The front of a benchtop vacuum concentrator gets a printed grey band that runs almost its full width. It lies on a stainless panel, bowed outward about a vertical axis with a radius of 900 mm. The bow is 327 mm wide, measured straight across; past its ends the panel soon turns into tight corners, which the band must not reach.

Heights count from the panel's lower edge. The name label ends at 49 mm and the panel itself at 150.7 mm, and the band goes between the two.

It carries no load but a wiping cloth. Drips of dilute acid, detergent and 70% ethanol reach it. We need 1,000 a year.

A band that is wiped with alcohol and splashed with dilute acid can be polyester film, here 0.25 mm thick and cut flat on a steel-rule die.

The panel is part of a cylinder, which unrolls flat, so a plain strip lies on it without creases. Bending it to the bow strains the film by only 0.125/900 = 0.014%, so it hardly tries to spring off.

Measured straight across, the band is 324 mm wide, which takes a strip 325.8 mm long. That leaves 1.5 mm of the bow free at each end, so no end has to climb a tight corner and lift there. The band is 32 mm high and fits easily between the name label and the panel's top edge. Its corners are rounded to 5 mm, because a cloth would catch and peel a sharp one first.

CAD program (CadQuery, mm):

```python
"""Stripe label, bent as it lies on the panel: y is up, z points outward, and the origin is the middle of its back."""

import cadquery as cq

BOW_R = 900
FILM = 0.25
STRIPE = (324, 32)
STRIPE_R = 5


def film(shape, radius, thickness):
    """A flat shape laid on a cylinder that lies along y, its crown at z = 0."""
    laid = (
        cq.Workplane("XZ", origin=(0, 60, -radius))
        .circle(radius + thickness)
        .circle(radius)
        .extrude(120)
    )
    outline = cq.Workplane("XY", origin=(0, 0, -30)).placeSketch(shape).extrude(60)
    return laid.intersect(outline)


size = STRIPE
corner = STRIPE_R
radius = BOW_R
thickness = FILM

flat = cq.Sketch().rect(*size).vertices().fillet(corner).reset()

result = film(flat, radius, thickness)
```
